This bracket holds a smooth 4 mm switch upright on the flange of a robot gripper, so that it can be pushed down to its stop, fixed, and exchanged; each gripper has two, which makes 800 a year. With x outward from the gripper's axis through the switch, the switch stands at x 50.5 mm; the flange has M3 threads at x 51.2, y −5.5 and x 50.2, y −12, a rim of 56 mm radius, and a drum of 47 mm radius rising 21 mm behind it. The bracket should stay inside the rim, can be reached with a key from outside, and carries only the switch and the tug of its cable.

A smooth barrel has no thread to hold it, so the bracket clamps it. It is a small block of 6061-T6, milled from bar, slit and black anodised, and curved to fit between drum and rim with 0.3 mm of air to the drum.

A 1 mm slit runs from the 4 mm bore to one end. An M2.5 countersunk screw crosses it 6 mm from the bore's axis. The outer half has a clearance hole and the inner half the thread, so the screw pulls them together round the switch. Its head faces outward, where a key reaches it, and is countersunk.

Both M3 screws sit on the other side of the bore. They hold the block firmly while the slit end stays free to flex. A height of 11 mm gives the barrel a long grip and keeps it upright.

The model, in FreeCAD:

```python
"""Sensor bracket. A slit clamp for a 4 mm smooth-barrel inductive switch; it follows the drum and the flange's rim."""

import FreeCAD as App
import Part
from FreeCAD import Vector

FLANGE_D = 112
SENSOR_D = 4
SENSOR_R = 50.5
BRACKET_IN, BRACKET_OUT, BRACKET_Y, BRACKET_H = 47.3, 55.5, (-16, 9.5), 11
BRACKET_SCREW = 3
BRACKET_SCREWS = ((51.2, -5.5), (50.2, -12))
SLIT_X = 51.5
SLIT_W = 1
CLAMP_Y = 6
CLAMP_SCREW = 2.5
CLEARANCE = {2.5: 2.9, 3: 3.4, 5: 5.5}
SUNK_HEAD = 2.24  # ISO 10642 head, in diameters


def upright(radius, x=0, y=0, seam=0):
    """A cylinder of the bracket's height, its seam turned to the given angle."""
    cylinder = Part.makeCylinder(radius, BRACKET_H, Vector(x, y, 0))
    return cylinder.rotated(Vector(x, y, 0), Vector(0, 0, 1), seam)


bracket = Part.makeBox(BRACKET_OUT, BRACKET_Y[1] - BRACKET_Y[0], BRACKET_H, Vector(0, BRACKET_Y[0], 0))
bracket = bracket.common(upright(FLANGE_D / 2))
# The seams lie off the bracket and in the slit, so that the curved faces stay whole
bracket = bracket.cut(upright(BRACKET_IN, seam=180))
bracket = bracket.cut(Part.makeBox(SLIT_W, BRACKET_Y[1], BRACKET_H, Vector(SLIT_X - SLIT_W / 2, 0, 0)))
bracket = bracket.cut(upright(SENSOR_D / 2, SENSOR_R, 0, seam=60))
for x, y in BRACKET_SCREWS:
    bracket = bracket.cut(upright(CLEARANCE[BRACKET_SCREW] / 2, x, y))

# Clamp screw, sunk in the outer face
seat = Vector(BRACKET_OUT, CLAMP_Y, BRACKET_H / 2)
inward = Vector(-1, 0, 0)
head_r = SUNK_HEAD * CLAMP_SCREW / 2
bracket = bracket.cut(Part.makeCylinder(CLAMP_SCREW / 2, BRACKET_OUT, seat, inward))
bracket = bracket.cut(Part.makeCylinder(CLEARANCE[CLAMP_SCREW] / 2, BRACKET_OUT - SLIT_X, seat, inward))
bracket = bracket.cut(Part.makeCone(head_r, 0, head_r, seat, inward))

result = bracket
Part.show(result)
```
